- A cross-member near the back of a cabinet, lying flat. It keeps the sides apart and holds the top of a central divider.
- Datum: the divider's top edge for height, the rear posts' back faces for depth, the cabinet's centreline for width.
- Sides 868 apart, with bolts 39 and 103 forward, 7.5 up, for 15 mm cams centred 24 in from each side.
- Divider 18 thick, with a connector 55 forward and 1.5 left of centre, and a dowel 87 forward on the centreline. Both stand 11 up.
- A back rail's front face is 20 forward; stay in front of it.
- A sliding tray passes 52 up. Cables drop through the open space further forward.
- Stores nothing, but a hand reaching for a cable may press with 100 N midway between side and divider.
- One per cabinet, 10,000 a year.

Nothing is stored here, so the hand sets the strength. Over a 425 span, a 98 x 15 MDF section bends 100 x 425³ / (48 x 3,000 x 27,560) = 1.9 mm under 100 N, at about 3 MPa. That will do for an occasional push.

The 98 width also lets two cams sit 64 apart at each end, with 17 mm of board outside each bolt line. The pair resists twisting in plan, so I leave out dowels at the ends.

The rail is ripped from 15 mm board, cut to 868, bored and painted. The cam bores open on the underside, 12 deep, which keeps the upper face plain beneath the tray. Also underneath are a 5 mm hole for the divider's bolt and a 6 mm hole for its dowel. Both stop 3 mm short of the top.

The model, in FreeCAD:

```python
"""Rear flat rail, as it lies in the cabinet: X to the right, Y to the rear, Z up.

The origin is the board's middle, 7.5 above the divider's top edge
and 71 forward of the rear posts' back faces.
"""

import FreeCAD as App
import Part
from FreeCAD import Vector

BOARD = 15
INSIDE = 868  # between the posts
DIVIDER_T = 18
FLAT_D = 98
CAM_D = 15
CAM_DEEP = 12
CAM_B = 24
BOLT_HOLE, BOLT_BORE = 5, 8  # its bolt's thread in one board, and its shank in the next
DOWEL_D = 6
FACE_DEEP = 12
WALL = INSIDE / 2

underside = -BOARD / 2

# The edge side of a joint.
cams = []
bores = []
for side in (-1, 1):
    for y in (-32, 32):
        cams.append(
            Part.makeCylinder(CAM_D / 2, CAM_DEEP, Vector(side * (WALL - CAM_B), y, underside))
        )
        bores.append(
            Part.makeCylinder(BOLT_BORE / 2, CAM_B, Vector(side * WALL, y, 0), Vector(-side, 0, 0))
        )

# The face side of a joint.
bolt = Part.makeCylinder(
    BOLT_HOLE / 2, FACE_DEEP, Vector((BOARD - DIVIDER_T) / 2, 16, underside)
)
dowel = Part.makeCylinder(DOWEL_D / 2, FACE_DEEP, Vector(0, -16, underside))

rail = Part.makeBox(INSIDE, FLAT_D, BOARD, Vector(-WALL, -FLAT_D / 2, underside))
for hole in cams + bores + [bolt, dowel]:
    rail = rail.cut(hole)

result = rail
Part.show(result)
```
